The centre of a walking robot's pelvis joins the waist drive to both legs. Datum: midway between the two hip axes, which run fore and aft 120 mm to each side.

- Waist drive: upright, axis 25 mm ahead, body 100 mm across. It enters from below; its mounting face is at height 68 with six M5 on 86 mm, and its 58 mm output ends at height 78.
- A 6 mm pin from the link above reaches down to height 72, 32.3 mm from that axis and straight ahead of it when the waist is straight. It must stop at 48° each way.
- Leg plates meet a rear face 67 mm behind. Each has M6 screws 8 and 30 mm out and 6 mm pins 19 mm out, all at heights 34 and 69.
- A motion sensor hangs below, 51 mm behind, on two M3 40 mm apart. A clip holds its 3 mm cable to the left flank, on one M4 50 mm behind at height 51.
- One leg can bring 1.4 kN upward at its hip axis plus 180 N m about it.
- Keep within 55 mm to each side at 25 mm ahead, 51.9 mm at 14 mm ahead and 50.5 mm at the datum: the hip drives swing past, closest at height 26.
- 30 a year.

Both legs meet here, so I want one stiff piece between the waist's bore and the legs' face, with no joint. It is milled from solid 7075.

The front is a cup round the waist drive. Its wall is only 3 mm, since it just centres the body; the load goes into the 9 mm plate on top, where the six screws sit. An arc 5.5 mm deep in that plate is the track for the stop pin.

At 37° of hip roll the cover of a hip drive passes the cup's lower outer edge. Left sharp, that edge would clear it by only 0.1 mm, which tolerances can use up. So it has a 1.5 mm chamfer, which opens the gap to 0.6 mm and still leaves a rim 1 mm wide round the mouth of the bore.

A neck 76 mm wide runs back to the legs' face. One leg's force acts 101 mm outside its screw group: 1.4 kN × 0.101 m + 180 = about 320 N m. Over two pins 35 mm apart that is 9 kN each, if friction under the screws gives nothing. On 6 × 10 mm of hole this is about 150 MPa, which 7075 bears. That is why the neck is 51 mm high, with the pins near its top and bottom.

Between cup and face a pocket and a rear window take out metal, leaving 21 mm behind for the 14 mm deep M6 threads.

The model, in build123d:

```python
"""Pelvis socket."""

import math
from dataclasses import dataclass, replace
from build123d import *

LEG_X = -25  # plane of knee and ankle, from the hip yaw axis
WAIST_Y = -25  # waist yaw axis, from the hips
WAIST_Z = 78  # its output face over the hip roll axes
RANGE = {"hip roll": (-20, 40), "hip yaw": (-45, 45), "hip pitch": (-30, 110), "knee": (0, 135), "ankle pitch": (-39, 39),
         "ankle roll": (-15, 15), "shoulder pitch": (-160, 170), "shoulder roll": (-22, 140), "arm yaw": (-150, 150),
         "elbow": (-15, 162), "yaw": (-45, 45), "roll": (-20, 20)}
OVERRUN = {"yaw": 3, "roll": 3, "hip roll": 3, "hip yaw": 3, "hip pitch": 3, "knee": 2.5, "ankle pitch": 4, "ankle roll": 2,
           "elbow": 1}  # from the end of a range to its hard stop
LEAD_IN = 0.5
PIN_PRESS = 0.02
SEAT_UNDER = 0.1
PITCH = {2: 0.4, 2.5: 0.45, 3: 0.5, 4: 0.7, 5: 0.8, 6: 1, 8: 1.25, 10: 1}  # M10 is fine
CLEARANCE = {2: 2.4, 2.5: 2.9, 3: 3.4, 4: 4.5, 5: 5.5, 6: 6.6}
COUNTERSINK = 2.24  # ISO 10642 head, in diameters
BOARD_T = 1.6


@dataclass(frozen=True)
class Socket:
    """A right-angle power socket of the AMASS XT series; two stand side by side on each driver board."""
    number: str
    amps: int
    width: float
    height: float
    mouth: float  # from its pins
    plug: float  # what stands out of the mouth
    pitch: float
    hole: float
    inset: float  # of its pins, from the board's round edge
    spacing: float
    grams: float


XT30 = Socket("XT30PW-M", 15, width=10.2, height=5.2, mouth=13.1, plug=7, pitch=5, hole=1.9, inset=7, spacing=14.6, grams=3)
XT60 = Socket("XT60PW-M", 30, width=15.5, height=8.3, mouth=16.4, plug=8, pitch=7.2, hole=2.7, inset=7.5, spacing=16.8, grams=8)


@dataclass(frozen=True)
class Module:
    """A joint drive along Z: mounting face on z = 0, output flange below it, motor and driver above."""
    name: str
    front: str  # modules of one front share flange and output bearing
    frame: str  # modules of one frame share end shield, board and socket
    od: float
    rear_d: float  # of the motor's far end
    out: float  # flange face under the mounting face
    flange_d: float
    pilot_d: float
    dowel: tuple  # pins between flange and link: diameter, length
    roller: tuple  # crossed roller bearing: bore, outside, width
    bearing: tuple  # rotor bearings: number, bore, outside, width
    tube: tuple  # wire tube: outside, wall
    tube_seat: float  # outside of its bearing and seal
    link: tuple  # bolt circles: diameter, thread, count
    mount: tuple
    boss: tuple
    ring: tuple  # clamps the ring gear between both housings
    lid: tuple
    keys: tuple  # pins between ring gear and housing: circle, diameter, length, count
    boss_d: float  # the reducer's output boss
    boss_t: float
    ring_d: float
    spigot_d: float
    teeth_d: float  # pitch circle of the ring
    stub: tuple  # rotor shaft in the reducer's input: diameter, across its two flats
    grip: float  # its length
    wall: float  # between gears and motor
    lead_r: float  # phase leads, from the axis
    ring_z: float
    ring_w: float
    motor: tuple  # outside, stack, length over windings, air gap diameter, rotor bore, bare rim
    winding: tuple  # N m all day, rpm at 48 V, connection, phase lead diameter
    socket: Socket
    board_screw: float
    cover_d: float  # crown of the rear cover
    cover_h: float
    rating: tuple  # N m rated, N m peak
    grams: tuple  # stator, rotor, ring gear, output member, input member
    finish: tuple  # housing, cover
    wave: int = 0  # ratio of a strain wave set
    collar: tuple = ()  # on a flexspline whose boss is too slim to clamp the output bearing: diameter, thickness
    teeth: int = 0  # of a planetary set's ring, which all its stages share
    stages: tuple = ()  # from the motor on: teeth of the sun, width
    like: object = None  # the module whose motor and cover it has

    ratio = property(lambda m: m.wave or round(math.prod(1 + m.teeth / sun for sun, _ in m.stages), 1))
    speed = property(lambda m: int(6 * m.winding[1] / m.ratio))  # degrees a second
    boss_z = property(lambda m: m.roller[2] - SEAT_UNDER)
    motor_z = property(lambda m: m.ring_z + m.ring_w)
    # The motor end counts from motor_z, the face of the motor housing
    overhang = property(lambda m: (m.motor[2] - m.motor[1]) / 2)
    stack_z = property(lambda m: m.wall + 1 + m.overhang)
    shield_z = property(lambda m: m.wall + m.motor[2] + 3.5)
    board_z = property(lambda m: m.shield_z + POST_H)
    parts_z = property(lambda m: m.board_z + BOARD_T)
    band_z = property(lambda m: m.shield_z + 5)
    length = property(lambda m: m.shield_z + m.cover_h)
    cover_bore = property(lambda m: m.cover_d - 2 * COVER_WALL)
    board_d = property(lambda m: m.cover_bore - 0.4)
    pins_x = property(lambda m: m.board_d / 2 - m.socket.inset)
    tongue_x = property(lambda m: m.pins_x + m.socket.mouth - 0.5)  # the board's tongue carries the sockets out through the cover
    banded = property(lambda m: m.ring[0] > m.ring_d)  # its screws pass outside the ring gear, through a band of the gear housing
    plate = property(lambda m: m.out - 1)  # thickness of the bracket that carries it


GREY, BRIGHT, BLACK = "#74777d anodised", "aluminium", "#1b1b1e anodised"
ARM = Module("Arm", "Small", "Small", od=66, rear_d=66, out=6, flange_d=36, pilot_d=10, dowel=(2.5, 10), roller=(25, 41, 8), bearing=(6800, 10, 19, 5),
             tube=(4, 0.8), tube_seat=8, keys=(54, 3, 10, 2),
             link=(29, 3, 6), mount=(54, 4, 4), boss=(19, 3, 6), ring=(54, 3, 6), lid=(60, 2.5, 4), boss_d=28, boss_t=6, ring_d=60, spigot_d=62,
             teeth_d=43.2, stub=(9.5, 8.5), grip=4, wall=6, lead_r=21.5, wave=100, ring_z=29.5, ring_w=6.5, motor=(50, 14, 22, 35, 26, 1.6),
             winding=(0.42, 3800, "star", 1.4), socket=XT30, board_screw=2, cover_d=55, cover_h=19, rating=(24, 54),
             grams=(113, 49, 75, 30, 45), finish=(BLACK, BLACK))
YAW = Module("Yaw", "Middle", "Middle", od=100, rear_d=100, out=10, flange_d=58, pilot_d=18, dowel=(4, 14), roller=(40, 65, 10), bearing=(6802, 15, 24, 5),
             tube=(6, 0.8), tube_seat=10, keys=(78, 4, 8, 3),
             link=(47, 5, 6), mount=(86, 5, 6), boss=(30, 4, 8), ring=(94, 3, 6), lid=(93, 3, 6), boss_d=44, boss_t=7, ring_d=85, spigot_d=85,
             teeth_d=63.5, stub=(12, 11), grip=8, wall=7, lead_r=36, wave=50, ring_z=32, ring_w=10, motor=(85, 13, 24, 63, 51, 2.2),
             winding=(1.4, 2400, "star", 2), socket=XT60, board_screw=2.5, cover_d=85, cover_h=18, rating=(39, 98),
             grams=(334, 120, 210, 84, 126), finish=(GREY, BRIGHT))
HIP = replace(YAW, name="Hip", wave=0, teeth=96, teeth_d=67.2, stages=((24, 8), (24, 19.5)), ring_z=16.5, ring_w=29.5, motor=(85, 23, 34, 63, 51, 2.2),
              winding=(2.4, 1600, "star", 2), cover_h=26, rating=(55, 154), grams=(464, 191, 330, 217, 7))
HIP_FRONT = dict(front="Hip", roller=(50, 80, 13), mount=(90, 5, 6), link=(44, 5, 6), boss=(28, 5, 6), boss_t=8)
HIP_YAW = replace(YAW, name="Hip yaw", like=YAW, **HIP_FRONT, collar=(56, 5), ring_z=35, grams=(334, 120, 210, 115, 126))
HIP_ROLL = replace(HIP, name="Hip roll", like=HIP, **HIP_FRONT, boss_d=56, ring_z=20.5, teeth=84, stages=((30, 8), (36, 5), (36, 13.5)), rating=(89, 180),
                   grams=(464, 191, 330, 270, 22))
COVER_WALL = 1.5
POST_H = 6
STOP_PINS = {**dict.fromkeys(("Middle", "Hip"), (32.3, 6, 16, 10)), "Small": (34.3, 4, 14, 10)}  # from the axis, diameter, length, depth in the link
STOP_PLAY = 0.3
CUP_R = 53.5
CUP_BACK = 66  # hip roll flange behind the yaw axis
CUP_FLOOR = -36
WING_T = 13
NECK_W, NECK_Z = 76, 26
YOKE_Y = (-64, -42)
SLOT = 34  # between the thigh's cheeks
SLOT_IN = LEG_X - SLOT / 2
FLOOR_Z = 72
FRAME_X = (108, 118)
BULKHEAD_Y = (18, 24)
ARM_PLATE_Y = (44, 64)
ELBOW_X = -34
WAY = {"+x": (1, 0, 0), "-x": (-1, 0, 0), "+y": (0, 1, 0), "-y": (0, -1, 0), "+z": (0, 0, 1), "-z": (0, 0, -1)}
DOWN = (Align.CENTER, Align.CENTER, Align.MAX)
CUT = Mode.SUBTRACT
FLIP = Rot(180, 0, 0)


def at(x, y, z, way="+z", clock=None):
    """A place whose Z points along way and whose X points along clock."""
    return Plane((x, y, z), x_dir=WAY[clock or ("+y" if "x" in way else "+x")], z_dir=WAY[way]).location


def polar(r, degrees, x=0, y=0):
    return x + r * math.cos(math.radians(degrees)), y + r * math.sin(math.radians(degrees))


def circle_of(d, count, z=0, half=False):
    return [Rot(0, 0, 360 * (k + half / 2) / count) * Pos(d / 2, 0, z) for k in range(count)]


def closed(corners):
    """The face inside corners that are a point or the three points of an arc, with straight lines between them."""
    edges = []
    for this, following in zip(corners, corners[1:] + corners[:1]):
        if len(this) == 3:
            edges.append(Edge.make_three_point_arc(*this))
        if (following[0] - this[-1]).length > 1e-6:
            edges.append(Edge.make_line(this[-1], following[0]))
    return Face(Wire(edges))


def outline(points):
    """A polygon of (u, v) or (u, v, corner radius)."""
    corners = []
    for k, point in enumerate(points):
        p = Vector(*point[:2])
        a, b = ((Vector(*points[i % len(points)][:2]) - p).normalized() for i in (k - 1, k + 1))
        r, half = point[2] if len(point) > 2 else 0, math.acos(max(-1, a.dot(b))) / 2
        corners.append([p + a * (r / math.tan(half)), p + (a + b).normalized() * (r / math.sin(half) - r), p + b * (r / math.tan(half))] if r else [p])
    return closed(corners)


def tangent(first, second):
    """The direction in which a belt's run from one wheel to the next faces."""
    (u0, v0, r0), (u1, v1, r1) = first, second
    return math.degrees(math.atan2(v1 - v0, u1 - u0) - math.acos((r0 - r1) / math.hypot(u1 - u0, v1 - v0)))


def belt(wheels):
    """The outline of a belt laid anticlockwise round wheels (u, v, radius); a negative radius makes a hollow."""
    normals, corners = [tangent(*pair) for pair in zip(wheels, wheels[1:] + wheels[:1])], []
    for k, (u, v, r) in enumerate(wheels):
        sweep = (normals[k] - normals[k - 1]) % 360 - 360 * (r < 0)
        corners.append([Vector(*polar(r, normals[k - 1] + sweep * t, u, v)) for t in ((0, 0.5, 1) if r else (0,))])
    return closed(corners)


def both_sides(points):
    return points + [(-p[0], *p[1:]) for p in reversed(points)]


def oblong(u0, u1, v0, v1, r=0):
    return outline([(u0, v0, r), (u1, v0, r), (u1, v1, r), (u0, v1, r)])


def pad(axis, start, end, sketch, mode=Mode.ADD):
    """Extrudes along an axis; the sketch's u and v are the other two of x, y, z."""
    plane = {"x": Plane.YZ.offset(start), "y": Plane.XZ.offset(-start), "z": Plane.XY.offset(start)}[axis]
    extrude(sketch.moved(plane.location), amount=end - start, dir=WAY["+" + axis], mode=mode)


def chamfered(profile):
    """The points of a profile of (r, z) or (r, z, chamfer)."""
    points = []
    for k, (r, z, *c) in enumerate(profile):
        for r1, z1, *_ in (profile[k - 1], profile[(k + 1) % len(profile)]) if c else ():
            f = c[0] / math.hypot(r1 - r, z1 - z)
            points.append((r + f * (r1 - r), z + f * (z1 - z)))
        if not c:
            points.append((r, z))
    return points


def turn(profile, place=Location(), mode=Mode.ADD):
    revolve(outline(chamfered(profile)).moved(place * Plane.XZ.location), Axis.Z.located(place), mode=mode)


def sunken(places, depth):
    return [p * Pos(0, 0, -depth) for p in places]


def drill(places, d, depth):
    with Locations(*places):
        Cylinder(d / 2, depth, align=DOWN, mode=CUT)


def tap(places, m, depth, through=False):
    drill(places, m, depth)
    if not through:
        drill(places, m - PITCH[m], depth + 3 * PITCH[m])


def countersink(places, m, depth):
    for p in places:
        seat(p, CLEARANCE[m], depth, (COUNTERSINK * m - CLEARANCE[m]) / 2)


def seat(place, d, depth, lead=LEAD_IN):
    """A bore with a lead-in."""
    turn([(0, 0), (d / 2 + lead, 0), (d / 2, -lead), (d / 2, -depth), (0, -depth)], place, CUT)


def arc_slot(place, r, end_r, half, depth):
    """A slot on the radius r, half degrees to each side of X."""
    ends = [[Vector(*polar(end_r, s * half + a, *polar(r, s * half))) for a in angles] for s, angles in ((1, (0, 90, 180)), (-1, (180, 270, 360)))]
    slot = closed([ends[0], [ends[0][2], Vector(r - end_r, 0), ends[1][0]], ends[1], [ends[1][2], Vector(r + end_r, 0), ends[0][0]]])
    extrude(slot.moved(place), amount=depth, dir=-Plane(place).z_dir, mode=CUT)


def mount_holes(m, drive):
    return [drive * p * FLIP for p in circle_of(m.mount[0], m.mount[2], -m.plate, half=True)]


def drive_seat(m, drive, collar):
    """Receives a module: pilot for its housing, a lip that clamps its output bearing, and its bolt circle."""
    if collar:
        seat(drive * Pos(0, 0, collar), m.od, collar)
    drill([drive], m.flange_d + 1.5, m.plate)
    if m.front == "Hip":  # clear of the inner ring and its seal
        drill([drive], m.roller[1] - 8, 0.5)
    countersink(mount_holes(m, drive), m.mount[1], m.plate)


WAIST_YAW_DRIVE = at(0, 0, -YAW.out, "-z", "+y")
WAIST_ROLL_DRIVE = at(0, YOKE_Y[1] + YAW.out, 0, "+y")
HIP_ROLL_DRIVE = at(0, CUP_BACK + HIP_ROLL.out, 0, "+y")
HIP_YAW_DRIVE = at(0, 0, CUP_FLOOR)
HIP_PITCH_DRIVE = at(SLOT_IN + HIP.out, 0, 0, "+x", "-z")
ELBOW_DRIVE = at(ELBOW_X, 0, 0, "+x", "+z")
WAIST = Pos(0, WAIST_Y, WAIST_Z)
STOPS = {"yaw": (YAW, WAIST_YAW_DRIVE, 180), "roll": (YAW, WAIST_ROLL_DRIVE, -90), "hip roll": (HIP_ROLL, HIP_ROLL_DRIVE, 90), "hip yaw": (HIP_YAW, HIP_YAW_DRIVE, 180),
         "hip pitch": (HIP, HIP_PITCH_DRIVE, sum(RANGE["hip pitch"]) / 2), "elbow": (ARM, ELBOW_DRIVE, 193)}


def stop_track(name, centre=Location()):
    (m, drive, angle), (low, high) = STOPS[name], RANGE[name]
    r, d, length, depth = STOP_PINS[m.front]
    face = centre * drive * Rot(0, 0, angle - (low + high) / 2) * Pos(0, 0, -m.plate) * FLIP
    arc_slot(face, r, d / 2 + STOP_PLAY, (high - low) / 2 + OVERRUN[name] - math.degrees(STOP_PLAY / r), length - depth - 0.5)


WING_FRONT = CUP_BACK + 1
WING_BACK = WING_FRONT + WING_T
NECK_ROWS = (NECK_Z + 8, WAIST_Z - 9)
NECK_SCREWS = [at(x, WING_BACK, z, "+y") for x in (8, 30) for z in NECK_ROWS]
NECK_DOWELS = [at(19, WING_FRONT, z, "+y") for z in NECK_ROWS]
IMU = at(0, 51, NECK_Z, "-z")
IMU_SCREWS = [Pos(x, 0, 0) for x in (-20, 20)]
FEED_D = 8
BRANCH_D = 5
LEAD_D = 3
SUPPLY_D = 5
CLIPS = {"leg": (2 * FEED_D, at(63, BULKHEAD_Y[1], 122, "+y", "-x")), "waist": (BRANCH_D, at(-63, BULKHEAD_Y[1], 160, "+y", "-x")),
         "shoulder": (BRANCH_D, at(FRAME_X[1], 6, 321, "+x", "+z")), "supply": (2 * SUPPLY_D, at(FRAME_X[1], -24, 206, "+x", "-y")),
         "sensor": (LEAD_D, at(66, 53, FLOOR_Z, "-z")), "pelvis": (LEAD_D, at(NECK_W / 2, 50, 51, "+x", "-y")),
         "knee": (FEED_D, at(60, WING_BACK, 48, "+y")), "elbow": (BRANCH_D, at(10.5, ARM_PLATE_Y[0] + 6, -90, "+y"))}


def other_side(place):
    p = Plane(place)
    return Plane(*[(-v.X, v.Y, v.Z) for v in (p.origin, p.x_dir, p.z_dir)]).location


def paired(places):
    return places + [other_side(p) for p in places]


r, w = CUP_R - 0.5, NECK_W / 2
with BuildPart() as socket:
    pad("z", NECK_Z, WAIST_Z - 1, belt([(0, WAIST_Y, r), *both_sides([(w + 12, 29, -12), (w, WING_FRONT, 0)])]))
    chamfer(socket.edges().group_by(Axis.Z)[0].sort_by(Axis.Y)[0], 1.5)  # the covers of the hip drives swing past the cup's lower edge
    pad("z", NECK_Z, WAIST_Z - 1, oblong(7 - w, w - 7, 29, 46, 7), CUT)
    pad("y", 40, WING_FRONT, oblong(-25, 25, NECK_ROWS[0] + 8, NECK_ROWS[1] - 8, 7), CUT)
    drive_seat(YAW, WAIST * WAIST_YAW_DRIVE, WAIST_Z - YAW.out - NECK_Z)
    stop_track("yaw", WAIST)
    tap(sunken(paired(NECK_SCREWS), WING_T), 6, 14)
    drill(paired(NECK_DOWELS), 6 - PIN_PRESS, 10)
    tap([IMU * p for p in IMU_SCREWS], 3, 6)
    tap([CLIPS["pelvis"][1]], 4, 7)

result = socket.part
```
